- On two outlet lines of a gas panel, the outlet fitting stands well beyond the last block. A clamp in two halves holds each tube there, so that it doesn't shift sideways when an installer connects a line. Design the half; one shape should serve above and below the tube.
- Datum: deck surface, midway between two tapped M3 holes that lie 7.5 mm to each side of the tube.
- The tube is 6 mm outside with a 0.8 mm wall, and its axis is 9.5 mm above the deck. It carries gas and must not be dented.
- Along the tube, a fitting's square body begins 3.15 mm from the datum on one side; a weld lies 8.1 mm away on the other.
- Across the tube, the flat deck ends 11.75 mm from the axis; along it, 1.6 mm from the datum on the weld's side.
- The lower half is laid down before the welded line, the upper half after it.
- Dry indoor gas box; the clamp touches no process gas.
- 1,200 halves a year, two to a clamp.

The clamp must hold a thin tube in place without squeezing it out of round. Each half is therefore 9.5 mm high, exactly the height of the tube's axis, and has a half-round groove of 3 mm radius. The two halves meet face to face at the axis. Once they touch, further screw force passes through the metal beside the tube and can't crush it.

The same height makes the halves identical: the upper one is the lower one turned over. That means one drawing and one set-up, and no way to mix them up at assembly.

I mill the half from 304 bar, which needs no coating in the gas box. The groove is a single straight cut. Two 3.4 mm holes let M3 screws pass through both halves into the deck, with 2.8 mm of metal left between hole and groove.

The half is 6 mm wide along the tube, so it clears the fitting's body by 0.15 mm and overhangs the flat deck by 1.4 mm on the weld's side. It is 23 mm long across the tube and ends 0.25 mm inside the flat part of the deck.

The part in OpenSCAD (millimetres):

```openscad
// Tube clamp. One of two like halves; they meet, so that their screws can't crush the tube.

$fn = 96;

CLEAR_M3 = 3.4;
TUBE_D = 6;
TUBE_Z = 9.5;
CLAMP_T = 6;
CLAMP_W = 23;
CLAMP_BOLT = 7.5;
eps = 0.01;

module half() {
    difference() {
        translate([-CLAMP_T / 2, -CLAMP_W / 2, 0])
            cube([CLAMP_T, CLAMP_W, TUBE_Z]);

        translate([0, 0, TUBE_Z])
            rotate([0, 90, 0])
                cylinder(d = TUBE_D, h = CLAMP_T + 2 * eps, center = true);

        for (y = [-CLAMP_BOLT, CLAMP_BOLT])
            translate([0, y, -eps])
                cylinder(d = CLEAR_M3, h = TUBE_Z + 2 * eps);
    }
}

half();
```
